On top of the pull chamber's lift cylinder we need a small guide for a stay, a chromed bar of 40 mm that moves up and down with the ram. The ram's shoe already runs on a way that takes the loads; the guide only limits how far the bar can stray.

Origin: the ram's axis on the cylinder's top face.

- Stay: axis at x 135, y 40, stroke 800 mm.
- Cylinder: two M10 threads at x 62, y −15 and 25. Its top is 190 mm square, so the stay passes outside it.
- Piston rod: 90 mm across, on the axis.
- Tie rods: ends of 22 mm at x 74, y ±74, standing 15 mm proud.
- The shoe comes down to 100 mm above the face. Its motor, 100 mm wide and from 87 mm outward along −35°, comes down to 25 mm.

It works dry, in clean air, at 15 mm/s. One per machine, so 300 a year.

The guide is a bracket that carries one bore beyond the cylinder's edge. Its load is small, so I cut it from 20 mm plate of 6061, bore it, drill it and anodise it.

The bore is 40.5 mm. With 0.25 mm to each side it does not fight the way, which guides the same shoe more closely; a tight bore would make the two jam.

The outline follows the obstacles. It begins 5 mm from the piston rod, and a step on its rear side passes the tie rod's end with 18 mm to spare. Round the bore at least 14.7 mm of metal remain.

Two 11 mm holes take the M10 screws. Their play of 0.5 mm each way lets the fitter centre the guide on the stay before he tightens them. Plate and screw heads together stand 30 mm high, well under the shoe's lowest place. Only the plate reaches under the motor, with 5 mm to spare.

The model, in CadQuery:

```python
"""Stay guide."""

import cadquery as cq

CLEAR = {4: 4.5, 5: 5.5, 6: 6.6, 8: 9, 10: 11, 12: 13.5, 16: 17.5, 20: 22, 24: 26}
STAY_D, STAY_AT = 40, (135, 40)  # steadies the chamber's ram near its seat
STAY_GUIDE_BOLTS, STAY_GUIDE_T = [(62, -15), (62, 25)], 20

# corners (u, v, radius)
corners = [(50, -30, 5), (100, -30, 20), (170, 15, 20), (170, 75, 20), (110, 75, 10), (90, 45, 10), (50, 45, 5)]

piece = cq.Workplane("XY").polyline([corner[:2] for corner in corners]).close().extrude(STAY_GUIDE_T)
for u, v, radius in corners:
    piece = piece.edges("|Z").edges(cq.selectors.NearestToPointSelector((u, v, STAY_GUIDE_T / 2))).fillet(radius)

result = (
    piece.faces(">Z")
    .workplane(origin=(0, 0, 0))
    .pushPoints([STAY_AT])
    .hole(STAY_D + 0.5)
    .faces(">Z")
    .workplane(origin=(0, 0, 0))
    .pushPoints(STAY_GUIDE_BOLTS)
    .hole(CLEAR[10])
)
```
